This is the fixed round body of a desktop robot arm. It carries the turning upper part and encloses the waist drive. Datum: waist axis and bench top, z up, rear +y.

- Below: a 173 mm square plate, top at z 5, with four M4 screws at radius 75, at 35°, 145°, 215° and 325°. Bench bolts with 16 mm washers at (±73, ±60) stay accessible.
- Inside: a 160.2 mm deck, underside at z 131, lowered from above; four M4 screws at radius 75, at 45° and every 90°.
- Above: a turning skirt, 163 mm across, underside at z 141.5. Cover the gap.
- Rear: an 80 mm wide connector panel from z 11 to 146, its back at y 86; M3 screws at x ±34, z 17 and 140. Sockets reach 12 mm inward at x −23, z 40, 64, 88, 112, and x 23, z 40.
- The front motor reaches y −75.5, within x ±27.
- Load: 18 N m tilting, 55 N weight.
- Dry rooms; 100 a year.

The load is small and the shape large, so I print it in ASA, upright and without support. A solid 3.5 mm wall of 84 mm outside radius has a section modulus of about 73,000 mm³. At 18 N m that gives 0.25 MPa, and the socket windows remove only 44 mm of the circumference.

The deck rests on four corbels. Their undersides slope 13 mm over 11.5 mm, steep enough to print in the air. Two windows behind the sockets end in gables for the same reason. The foot screws enter four lugs, and all screws go into brass inserts.

Above the deck the wall thins to a 1.7 mm rim of 164.6 mm bore. It overlaps the skirt by 4.5 mm and leaves 0.8 mm all round. The foot flares to a radius of 86.3 mm, which just clears the washers of the bench bolts. A flat pad at the rear takes the panel. Two small vent holes complete it.

CAD program (CadQuery, mm):

```python
"""Base housing."""

import math
import cadquery as cq

FOOT_T = 5
BASE_R, BASE_TOP, BASE_FILLET = 84, 146, 5
BASE_PORTS, BASE_PORT_D = [(-35, 108), (-43.5, 13.5)], 5.5  # vent holes: bearing from +x, height
PANEL_Y = 86
PANEL_W = 80
PANEL_Z = (11, BASE_TOP)
PANEL_SCREWS = [(x, z) for x in (6 - PANEL_W / 2, PANEL_W / 2 - 6) for z in (PANEL_Z[0] + 6, PANEL_Z[1] - 6)]
SOCKET_X, SOCKET_Z, SOCKET_PITCH, SOCKET_WAY = -23, 40, 24, 22  # a column of four sockets; width of the window behind them
MOTOR_SOCKETS = {pins: (SOCKET_X, SOCKET_Z + SOCKET_PITCH * k) for pins, k in ((8, 3), (9, 2), (10, 1))}
HOME_SOCKET = (-SOCKET_X, SOCKET_Z)
FORK_Z = 141.5


def polar(r, angle, centre=(0, 0)):
    return centre[0] + r * math.cos(math.radians(angle)), centre[1] + r * math.sin(math.radians(angle))


def circle_of(d, count, first=0, centre=(0, 0)):
    """A bolt circle."""
    return [polar(d / 2, first + 360 * k / count, centre) for k in range(count)]


BASE_IN, RIM_IN = 80.5, 82.3
DECK_Z = 131
DECK_SCREWS = circle_of(150, 4, 45)
FOOT_SCREWS = [polar(75, a) for a in (35, 145, 215, 325)]


def base_skin():
    return (
        cq.Workplane("XZ")
        .moveTo(0, FOOT_T)
        .lineTo(BASE_R + 2.3, FOOT_T)
        .lineTo(BASE_R + 2.3, FOOT_T + 0.8)
        .radiusArc((BASE_R, FOOT_T + BASE_FILLET), BASE_FILLET)
        .lineTo(BASE_R, BASE_TOP)
        .lineTo(0, BASE_TOP)
        .close()
        .revolve(360, (0, 0, 0), (0, 1, 0))
    )


def insert_holes(face, spots, d, depth):
    """For heat-set inserts, sunk from a face; depth is along the normal of its workplane."""
    return face.pushPoints(spots).circle((d + 1) / 2).extrude(depth)


# pad of the connector panel
panel_pad = cq.Workplane("XY").box(PANEL_W, PANEL_Y - 70, PANEL_Z[1] - FOOT_T, centered=(True, False, False)).translate((0, 70, FOOT_T))
cavity = (
    cq.Workplane("XZ")
    .polyline([(0, FOOT_T), (BASE_IN, FOOT_T), (BASE_IN, FORK_Z - 3), (RIM_IN, FORK_Z - 1.2), (RIM_IN, BASE_TOP), (0, BASE_TOP)])
    .close()
    .revolve(360, (0, 0, 0), (0, 1, 0))
)
base = base_skin().union(panel_pad).cut(cavity)

for x, y in FOOT_SCREWS:
    foot = cq.Workplane("XY").box(11, 9, 12).translate((76.5, 0, FOOT_T + 6))
    base = base.union(foot.rotate((0, 0, 0), (0, 0, 1), math.degrees(math.atan2(y, x))))

for x, y in DECK_SCREWS:  # corbels under the deck
    corbel = (
        cq.Workplane(cq.Plane(origin=(0, 0, 0), xDir=(x, y, 0), normal=(y, -x, 0)))
        .polyline([(70.5, DECK_Z), (82, DECK_Z), (82, DECK_Z - 24), (70.5, DECK_Z - 11)])
        .close()
        .extrude(4.5, both=True)
    )
    base = base.union(corbel)

base = base.cut(insert_holes(cq.Workplane("XY", origin=(0, 0, FOOT_T)), FOOT_SCREWS, 4, 9))
base = base.cut(insert_holes(cq.Workplane("XY", origin=(0, 0, DECK_Z)), DECK_SCREWS, 4, -9))

half = SOCKET_WAY / 2
for x, z in (MOTOR_SOCKETS[8], HOME_SOCKET):  # windows behind the panel, with gables that print without support
    window = (
        cq.Workplane("XZ", origin=(0, PANEL_Y, 0))
        .polyline([(x - half, SOCKET_Z - half), (x + half, SOCKET_Z - half), (x + half, z + half / 2), (x, z + 1.6 * half), (x - half, z + half / 2)])
        .close()
        .extrude(PANEL_Y - 60)
    )
    base = base.cut(window)

base = base.cut(insert_holes(cq.Workplane("XZ", origin=(0, PANEL_Y, 0)), PANEL_SCREWS, 3, 6))

for bearing, z in BASE_PORTS:
    port = cq.Workplane("YZ", origin=(BASE_R - 5, 0, z)).circle(BASE_PORT_D / 2).extrude(10)
    base = base.cut(port.rotate((0, 0, 0), (0, 0, 1), bearing))

result = base
```
